The body of a pipe wrench joins both jaws to the hand, which pulls 900 N at 255 mm behind the datum, where the sliding jaw's axis meets the nut's thrust face. Ahead of it the 27×11 mm shank slides, its tail up to 80 mm behind it, and rocks 3° each way about a point at 3 mm; an 8×11.2 mm coil presses its rear edge at 26 mm through the pad of a 0.8 mm leaf, which lines its front at 14 to 48 mm, its strap 8 mm sideways at 14 to 23 mm; the fixed jaw's 38×20 mm foot starts at 53.5 mm, 20 mm in front of the axis, tilted 4°, with a 7 mm lug 14.5 mm deep and a 6 mm cross pin 25.5 mm along, 7.5 mm deep. The 34×17.5 mm nut and the foot press with up to 26 and 27 kN, 11 kN acts sideways, and 30,000 a year work outdoors and hang on 12 mm pegs.

A long tunnel with pockets inside calls for a core, so the body is sand cast in ductile iron, which also stands knocks better than grey iron. The parting lies on the middle plane, and the outline is drafted from it.

The tunnel is 13 mm wide, 1 mm clear of the shank on each side, and flares toward its mouth so that the lips stop the shank at 3°. Near the nut a crowned collar of 29 mm bore takes the side load. The housing's side walls are 6 mm, and 4 mm behind the strap's recess.

The nut turns in an open notch between a flat seat and two lugs. The jaw's seat and step, its 8 mm slot and the pin hole are machined, because the jaw must bed there.

The grip is an I-beam with a 4 mm web: 900 N × 127 mm on about 1,300 mm³ is 88 MPa. The tail swells round a 14×30 mm hanging hole. Powder coat keeps off rust.

CAD program (CadQuery, mm):

```python
"""Handle: x = 0 is the nut's thrust face, and x runs back along the grip; y = 0 is the middle of the grip,
37.5 mm in front of the shank's axis, and y runs to the rear; z = 0 is the parting."""

import cadquery as cq
from math import cos, hypot, radians, sin, tan

GRIP = [(128, 13, 7.5, 2.5), (205, 11.5, 6.5, 2), (291, 15, 8.5, 2)]
JAW_EDGE = [(-59, 22.5, 11, 2), (-22, 17, 11, 3.5), (20, 14, 10, 3), (88, 13, 8.5, 2.5), *GRIP]
HOUSING = [(-59, 48, 12.5, 8), (-48, 59, 12.5, 8), (-36, 65.5, 12.5, 8), (-22, 68.5, 12.5, 8), (-12, 67.5, 12.5, 8)]
NUT_RIB = [(-5, 64, 14, 8), (3, 57, 14, 7)]
NUT_EARS = [(18, 34, 14, 3), (27, 37.5, 13.5, 2.5), (33, 32.5, 13, 2.5), (45, 20.5, 11.5, 2.5)]
HOOK_EDGE = [*HOUSING, *NUT_RIB, *NUT_EARS, (57, 17, 10.5, 2.5), (88, 15, 8.5, 2.5), *GRIP]
EDGE_SLOPE, CAST_DRAFT, CAST_R = tan(radians(8)), 2, 1.2
WEB, RECESS_X, RECESS_W, RECESS_FLARE = 4, (-12, 205, 286), (10, 16), 5.5
HANG_X, HANG_L, HANG_W = 278, 30, 14
NOTCH_L, NOTCH_Y = 20, 18
SEAT_D, SEAT_DEPTH = 38, 0.7  # the nut's flat seat in the drafted wall of the notch
MOUTH = cq.Location((-55.5, 17.5, 0), (0, 0, -9))
AXIS_Y, PIVOT_X, ROCK = 37.5, -3, 3  # the shank's axis, where it rocks, and how far each way
TUNNEL_H, TUNNEL_X, EAR_RAMP = 13, (-80, 55), (4, 2)
COLLAR_D, COLLAR_Y, COLLAR_X = 29, 0.9, (-13, -7)  # the round collar at the tunnel's nut end
LIP_X, LEAF_ROOM, PAD_ROOM = (-49, -38), 1.2, 18.5  # the rooms for leaf and pad, behind the mouth's lips
COIL_X, POCKET_D, POCKET_Y = -26, 9, 25.5
WEDGE = 4
HEEL = cq.Location((-53.5, 17.5, 0), (0, 0, WEDGE))
PIN_D = 6
PIN_AT = (7.5, -25.5)
SLOT_W = 8
SLOT_R = 25
SLOT_AT = (-9, -24.5)
THREAD_D = 27
STRIP, STRIP_R, GUIDE_Y = 0.8, 3.2, THREAD_D / 2 + 0.05
PLATE_W = 8
STRAP_X = (-23, -14)


def edge_at(rows, x):
    """An edge's y, half thickness and radius at x, on curves that pass through its rows without overshoot."""
    rates = [[(v - u) / (b[0] - a[0]) for u, v in zip(a[1:], b[1:])] for a, b in zip(rows, rows[1:])]
    inner = [[2 * p * q / (p + q) if p * q > 0 else 0 for p, q in zip(a, b)] for a, b in zip(rates, rates[1:])]
    slopes = [rates[0], *inner, [0, 0, 0]]
    k = min(sum(row[0] <= x for row in rows), len(rows) - 1) - 1
    step = rows[k + 1][0] - rows[k][0]
    t = (x - rows[k][0]) / step
    return [(1 - t) ** 2 * ((1 + 2 * t) * a + t * step * p) + t * t * ((3 - 2 * t) * b + (t - 1) * step * q)
            for a, b, p, q in zip(rows[k][1:], rows[k + 1][1:], slopes[k], slopes[k + 1])]


def edge_round(y, h, r):
    """The two ends of an edge's round: on the flat at height h, and on the drafted side that starts at y."""
    slant = hypot(1, EDGE_SLOPE)
    reach = r * (slant - EDGE_SLOPE)
    corner = y - h * EDGE_SLOPE
    return (corner - reach, h), (corner + reach * EDGE_SLOPE / slant, h - reach / slant)


def handle_section(x):
    """The upper half of the handle's section, with drafted and rounded edges."""
    (y0, h0, r0), (y1, h1, r1) = edge_at(JAW_EDGE, x), edge_at(HOOK_EDGE, x)
    near_top, near_side = edge_round(y0, h0, r0)
    far_top, far_side = edge_round(y1, h1, r1)
    return (
        cq.Workplane("YZ", origin=(x, 0, 0))
        .moveTo(-y0, 0)
        .lineTo(-near_side[0], near_side[1])
        .tangentArcPoint((-near_top[0], near_top[1]), relative=False)
        .lineTo(h0 * EDGE_SLOPE - y0 + r0, h0)
        .spline([(4, h1)], tangents=[(1, 0), (1, 0)], includeCurrent=True)
        .lineTo(*far_top)
        .tangentArcPoint(far_side, relative=False)
        .lineTo(y1, 0)
        .close()
        .val()
    )


def drafted(outline, height, draft):
    """The solid from an outline on the XY plane to a height, narrower there by the draft."""
    base = outline.val()
    end = base.offset2D(-abs(height) * tan(radians(draft)), "intersection")[0]
    return cq.Workplane(obj=cq.Solid.makeLoft([base, end.moved(cq.Location((0, 0, height)))]))


def cut_and_round(body, tool, floor):
    """Cut the tool out of the body, and round the edges above the floor where it breaks the body's skin."""
    skins = [cq.Compound.makeCompound(part.shells().vals()) for part in (tool, body)]

    def on_rim(edge):
        middle = edge.positionAt(0.5)
        point = cq.Vertex.makeVertex(*middle.toTuple())
        return middle.z > floor and all(skin.distance(point) < 0.01 for skin in skins)

    return body.cut(tool).edges().filter(on_rim).fillet(CAST_R)


def recess():
    """The hollow in one side of the I-beam, with a scoop at each end."""
    start, waist, end = RECESS_X
    outlines = []
    for z, flare, scoops in ((WEB / 2, 0, (2, 0.5)), (14.5, RECESS_FLARE, (11.5, 6))):
        w0, w1 = (w / 2 + flare for w in RECESS_W)
        side = [(start, w0), (waist / 2, w0), (waist, w0), (end, w1)]
        outlines.append(
            cq.Workplane("XY", origin=(0, 0, z))
            .spline(side, tangents=[(1, 0), (1, 0)])
            .moveTo(end, 0)
            .ellipseArc(w1 + scoops[1], w1, -90, 90, startAtCurrent=False)
            .spline([(x, -y) for x, y in side], tangents=[(1, 0), (1, 0)])
            .moveTo(start, 0)
            .ellipseArc(w0 + scoops[0], w0, 90, 270, startAtCurrent=False)
            .wire()
            .val()
        )
    return cq.Workplane(obj=cq.Solid.makeLoft(outlines)).faces("<Z").edges().fillet(3)


def handle_casting():
    tail_x, tail_r, tail_h, tail_edge = GRIP[-1]
    sections = [handle_section(x) for x in (*range(JAW_EDGE[0][0], 61, 3), *range(61, tail_x + 1, 10))]
    tail_top, tail_side = edge_round(tail_r, tail_h, tail_edge)
    tail = (  # round tail
        cq.Workplane("YZ", origin=(tail_x, 0, 0))
        .moveTo(0, tail_h)
        .lineTo(*tail_top)
        .tangentArcPoint(tail_side, relative=False)
        .lineTo(tail_r, 0)
        .lineTo(0, 0)
        .close()
        .revolve(180, (0, 0, 0), (0, -1, 0))
    )
    casting = cq.Workplane(obj=cq.Solid.makeLoft(sections)).union(tail)
    casting = cut_and_round(casting, recess(), WEB)

    # notch for the nut, and the face of the mouth
    notch = (
        cq.Workplane("XY", origin=((SEAT_DEPTH + NOTCH_L) / 2, NOTCH_Y + 30, 0))
        .rect(NOTCH_L - SEAT_DEPTH - 2 * 2, 60 - 2 * 2)
        .offset2D(2)
    )
    mouth = cq.Workplane(cq.Plane(MOUTH)).moveTo(-10, 0).rect(20, 110)
    openings = drafted(notch, 15, -CAST_DRAFT).union(drafted(mouth, 15, -CAST_DRAFT))
    casting = cut_and_round(casting, openings, 1)

    # hanging hole
    hole = cq.Workplane("XY", origin=(HANG_X, 0, 0)).slot2D(HANG_L, HANG_W)
    return casting.cut(drafted(hole, 15, -CAST_DRAFT)).mirror("XY", union=True)


def swing(x):
    """How far the shank's edge gets from the tunnel's axis at x, when the hook has rocked to a stop."""
    return GUIDE_Y + (PIVOT_X - x) * tan(radians(ROCK))


def collar():
    """The crowned collar in the tunnel: its front cradles the thread's crests and takes the hook's side load."""
    r, (foot, crown) = COLLAR_D / 2, COLLAR_X
    return (
        cq.Workplane("XY")
        .moveTo(crown, r + 0.3)
        .threePointArc((PIVOT_X, r), (2 * PIVOT_X - crown, r + 0.3))
        .lineTo(2 * PIVOT_X - crown, r + 6)
        .lineTo(foot, r + 6)
        .close()
        .revolve(360, (0, 0, 0), (1, 0, 0))
        .translate((0, COLLAR_Y, 0))
    )


def ear_ramps(floor):
    """The core is thicker in the notch, and leaves a ramp on each ear that leads the drooping tail in."""
    top, draft = TUNNEL_H / 2 + EAR_RAMP[1], radians(CAST_DRAFT)
    tip = NOTCH_L + EAR_RAMP[0] - top * tan(draft)
    ramp = (
        cq.Workplane("XZ")
        .polyline([
            (tip - EAR_RAMP[0], top),
            (tip + EAR_RAMP[1] * sin(draft), top - EAR_RAMP[1] * cos(draft)),
            (tip + 1, top + 1),
        ])
        .close()
        .extrude(50, both=True)
    )
    return (
        cq.Workplane("XY")
        .moveTo(2, floor)
        .rect(NOTCH_L + EAR_RAMP[0] - 2, PAD_ROOM - floor, centered=False)
        .extrude(top, taper=CAST_DRAFT)
        .cut(ramp)
        .mirror("XY", union=True)
    )


def tunnel():
    """The cored room for the shank and its springs; the lips of its mouth stop the rocking hook."""
    (mouth, end), (front, rear), floor = TUNNEL_X, LIP_X, NOTCH_Y - AXIS_Y - 0.5
    outline = (
        cq.Workplane("XY")
        .polyline([
            (mouth, -swing(mouth)), (front - 1, -swing(front - 1)), (front, -swing(front) - LEAF_ROOM),
            (2, -swing(2) - LEAF_ROOM), (2, floor), (end, floor), (end, PAD_ROOM),
            (rear, PAD_ROOM), (rear - 2, swing(rear - 2)), (mouth, swing(mouth)),
        ])
        .close()
    )
    room = (
        outline.extrude(TUNNEL_H / 2, taper=CAST_DRAFT)
        .union(drafted(outline, -TUNNEL_H / 2, CAST_DRAFT))
        .faces("|Z")
        .edges()
        .fillet(CAST_R)
        .cut(collar())
    )

    # recess for the strap
    strap = (
        cq.Workplane("XY", origin=(sum(STRAP_X) / 2, 0, 0))
        .rect(STRAP_X[1] - STRAP_X[0] + 3 - 2 * 2.5, 2 * GUIDE_Y + 6.5 - 2 * 2.5)
        .offset2D(2.5)
    )
    room = (
        room.union(drafted(strap, -PLATE_W / 2 - STRIP_R - STRIP - 0.5, CAST_DRAFT))
        .faces("<Z")
        .edges()
        .fillet(CAST_R)
    )

    # pocket for the coil, wider at its mouth
    depth = POCKET_Y - PAD_ROOM + 1
    pocket = cq.Solid.makeCone(
        POCKET_D / 2, POCKET_D / 2 + depth * tan(radians(8)), depth,
        pnt=cq.Vector(COIL_X, POCKET_Y, 0), dir=cq.Vector(0, -1, 0),
    )

    # flat seat for the nut
    seat = (
        cq.Workplane("XY")
        .polyline([(0, 0), (5, 0), (4, SEAT_D / 2), (0, SEAT_D / 2)])
        .close()
        .revolve(360, (0, 0, 0), (1, 0, 0))
    )
    return (
        room.union(cq.Workplane(obj=pocket))
        .union(ear_ramps(floor))
        .union(seat)
        .translate((0, AXIS_Y, 0))
    )


heel = cq.Workplane(cq.Plane(HEEL))
handle = (
    handle_casting()
    .cut(tunnel())
    .cut(heel.moveTo(-20, -50).box(20, 50, 30, centered=(False, False, True)))  # seat and step
    .cut(heel.moveTo(*SLOT_AT).circle(SLOT_R).extrude(SLOT_W / 2, both=True))
    .cut(heel.moveTo(*PIN_AT).circle(PIN_D / 2).extrude(20, both=True))
)

result = handle
```
